Around the foot of our restaurant robot we want a skirting that hides the castors and carries its contact sensors. We make 150 robots a year.

Heights are from the floor, the rest from the robot's centre. The skirting is clamped between the floor plate's top, at 76.35 mm, and the body shell, by six M6 screws on a 240 mm radius. Rivet-nut heads of 13 mm stick out under the shell there. From 47 mm up, castors sweep a 250 mm radius, and in front 215 mm about a point 80 mm ahead. The floor plate's edge lies at 252 mm, and in front at 212 mm about the same point.

It is lowered over a deck that reaches 221 mm, and 238 mm at the back, where it narrows from 180 to 120 mm.

Rubber safety edges 25 mm high are taped on, one in front and two behind; each has a lead. A 16 mm charging socket sits at the back, 59 mm up. Mops and shoes hit it daily.

A shallow ring with a flat top flange can be thermoformed as one pan and its middle routed out. That needs only a single-sided tool, which suits 150 a year. ABS, 3.3 mm thick, takes knocks and mop water.

The wall has a radius of 264 mm at its lower edge. In front it swells to 222 mm about the point 80 mm ahead, just outside the castors' sweep. It reaches down to 47 mm above the floor, which gives the tape of a 25 mm edge an almost straight wall below the 8 mm top radius. Three degrees of draft let it leave the tool.

The opening is 452 mm across, with a notch 180 mm wide reaching 242 mm at the back, so it passes the deck. Six 14 mm holes clear the rivet-nut heads. The wall has a 16.5 mm hole for the socket and three of 8 mm for the leads.

CAD program (build123d, mm):

```python
"""Base ring."""

import math
from functools import cache
from build123d import *

SIDES = (1, -1)  # left, right
HEAVY = 6.35
TOE_Y, TOE_R = -80, 222  # the base ring's front band is an arc about this y. It houses the front castors
CASTOR_H = 70
DECK_Z = CASTOR_H
DECK_TOP = DECK_Z + HEAVY
RING_Z, RING_D, RING_WALL, RING_EDGE, RING_DRAFT, TOE_BLEND = 47, 528, 3.3, 8, 3, 100
SOCKET_D, SOCKET_Z = 16, 59  # GX16 charging socket
BUMPER_H = 25
BUMPER_HOLE = 8
BUMPER_Z = RING_Z + BUMPER_H / 2
REAR_LEAD_TURN = 12
HEM_Z = DECK_TOP + RING_WALL
HEM_OPENING = 452
HEM_NOTCH = (180, 242, 25)  # from the middle to the back: it passes the deck
SKIRT_SCREW_R = 240
RIVNUT_HEAD = 13


def rod(d, start, way, length):
    """A round boss or hole from start along way."""
    return Solid.make_cylinder(d / 2, length, Plane(start, z_dir=way))


def polar(r, angle):
    return r * math.cos(math.radians(angle)), r * math.sin(math.radians(angle))


SKIRT_SCREWS = [polar(SKIRT_SCREW_R, 60 * k) for k in range(6)]


def hem_opening():
    with BuildSketch() as opening:
        Circle(HEM_OPENING / 2)
        RectangleRounded(*HEM_NOTCH, align=(Align.CENTER, Align.MIN))
        fillet([v for v in opening.vertices() if v.Y > 1 and abs(math.hypot(v.X, v.Y) - HEM_OPENING / 2) < 0.01], 10)
    return opening.sketch.face()


def ring_lean(z):
    """How far the ring's wall has drawn in from its lower edge."""
    return (z - RING_Z) * math.tan(math.radians(RING_DRAFT))


def with_toe(r, toe_r, blend):
    """A circle that swells toward the front."""
    y = ((r + blend) ** 2 - (toe_r + blend) ** 2 + TOE_Y ** 2) / (2 * TOE_Y)
    centres, toe = [Vector(s * math.sqrt((r + blend) ** 2 - y ** 2), y) for s in SIDES], Vector(0, TOE_Y)  # of the two blends
    behind, ahead = [c.normalized() * r for c in centres], [toe + (c - toe).normalized() * toe_r for c in centres]
    with BuildSketch() as outline:
        with BuildLine():
            ThreePointArc(behind[0], (0, r), behind[1])
            ThreePointArc(ahead[0], (0, TOE_Y - toe_r), ahead[1])
            for s, a, b in zip(SIDES, ahead, behind):
                RadiusArc(a, b, s * blend)
        make_face()
    return outline.sketch.face()


@cache
def ring_body(inset):
    """What the base ring encloses, from its lower edge or, inside, from further down."""
    low = RING_Z - 4 * inset
    within = inset + ring_lean(low)
    with BuildPart() as body:
        with BuildSketch(Plane.XY.offset(low)):
            add(with_toe(RING_D / 2 - within, TOE_R - within, TOE_BLEND + within))
        extrude(amount=HEM_Z - inset - low, taper=RING_DRAFT)
        fillet(body.faces().sort_by(Axis.Z)[-1].edges(), RING_EDGE - inset)
    return body.part


SOCKET_WAY = Vector(0, *polar(1, RING_DRAFT))
SOCKET_AT = Vector(0, RING_D / 2 - ring_lean(SOCKET_Z), SOCKET_Z)
BUMPER_LEADS = {"front": Plane((0, TOE_Y - TOE_R + ring_lean(BUMPER_Z), BUMPER_Z), z_dir=(0, 1, 0)),  # where each enters the ring; z inward
                **{name: Plane((*polar(RING_D / 2 - ring_lean(BUMPER_Z), turn), BUMPER_Z), z_dir=(*polar(-1, turn), 0)) for name, turn in (("left", 90 - REAR_LEAD_TURN), ("right", 90 + REAR_LEAD_TURN))}}

with BuildPart() as ring:
    add(ring_body(0))
    add(ring_body(RING_WALL), mode=Mode.SUBTRACT)
    with BuildSketch(Plane.XY.offset(HEM_Z)):
        add(hem_opening())
        with Locations(*SKIRT_SCREWS):
            Circle(RIVNUT_HEAD / 2 + 0.5)
    extrude(amount=-2 * RING_WALL, mode=Mode.SUBTRACT)
    add([rod(SOCKET_D + 0.5, SOCKET_AT + SOCKET_WAY, -SOCKET_WAY, 10), *(lead * rod(BUMPER_HOLE, (0, 0, -1), (0, 0, 1), 10) for lead in BUMPER_LEADS.values())], mode=Mode.SUBTRACT)

result = ring.part
```
